- The fixed half of the hinge on which a grinder's wheel motor tilts to tension its belt. The tilt is 17 degrees in all, and only during setting.
- Datum: the hinge pin's axis, at the hinge's middle. The pin lies level, 15.92 mm in diameter, and is held in two lugs 79 mm apart.
- The inside of the pedestal's front wall is 30 mm from the axis. The wall is 8 mm thick and has two 9 mm holes at the axis' height, 24 mm to each side. Only its outside can be reached with a spanner.
- Room: 26 mm from the axis on the side away from the wall.
- Load at starting: the belt pulls up with an estimated 280 N (twice 7 N m / 50 mm), 171 mm to one side. That twists the hinge with 48 N m.
- Dry, inside the pedestal. 20 a year.

The belt pulls far to one side, so the hinge needs length along its pin more than anything else. It is 78 mm wide and fills the space between the lugs with 0.5 mm to spare at each end. Over that length the 48 N m press on the 16 mm bore with at most 6 x 48,000 / (78² x 16) = 3 N/mm².

One solid block, 45 mm deep and 30 mm high, carries the bore and bolts flat to the wall. It leaves 7 mm of steel above, below and beyond the bore. The two free edges are rounded to 12 mm.

Spanners reach only the outside of the wall, so the block itself is threaded: two M8 holes, 14.5 mm deep. Their drill points end 1.7 mm short of the bore; deeper holes would soon break into it.

Bright flat S235 already has good faces. Milling, reaming and tapping finish it, with no casting pattern to pay for.

CAD program (CadQuery, mm):

```python
"""Motor hinge."""

from math import radians, tan
import cadquery as cq

PITCH = 1.25
POINT = tan(radians(31))
PED_FRONT = -250
PED_WALL = 8
MOTOR_HINGE = cq.Vector(-266, -212, 296)
HINGE_BOLTS = (-24, 24)


def tap_drill(d, pitch):
    return round(d - pitch, 1)


def tapped(d, length, pitch):
    """Blind threads, drilled three pitches deeper."""
    r = tap_drill(d, pitch) / 2
    depth = length + 3 * pitch
    return (
        cq.Workplane("XY")
        .polyline([(0, 0), (d / 2, 0), (d / 2, length), (r, length), (r, depth), (0, depth + r * POINT)])
        .close()
        .revolve(360, (0, 0), (0, 1))
    )


wall = PED_FRONT + PED_WALL - MOTOR_HINGE.y
p = (
    cq.Workplane("XY", origin=(0, wall, 0))
    .box(78, 15 - wall, 30, centered=(True, False, True))
    .edges("|X and >Y")
    .fillet(12)
    .cut(cq.Workplane("YZ").circle(8).extrude(39, both=True))
)
for x in HINGE_BOLTS:
    p = p.cut(tapped(8, 14.5, PITCH).translate((x, wall, 0)))

result = p
```
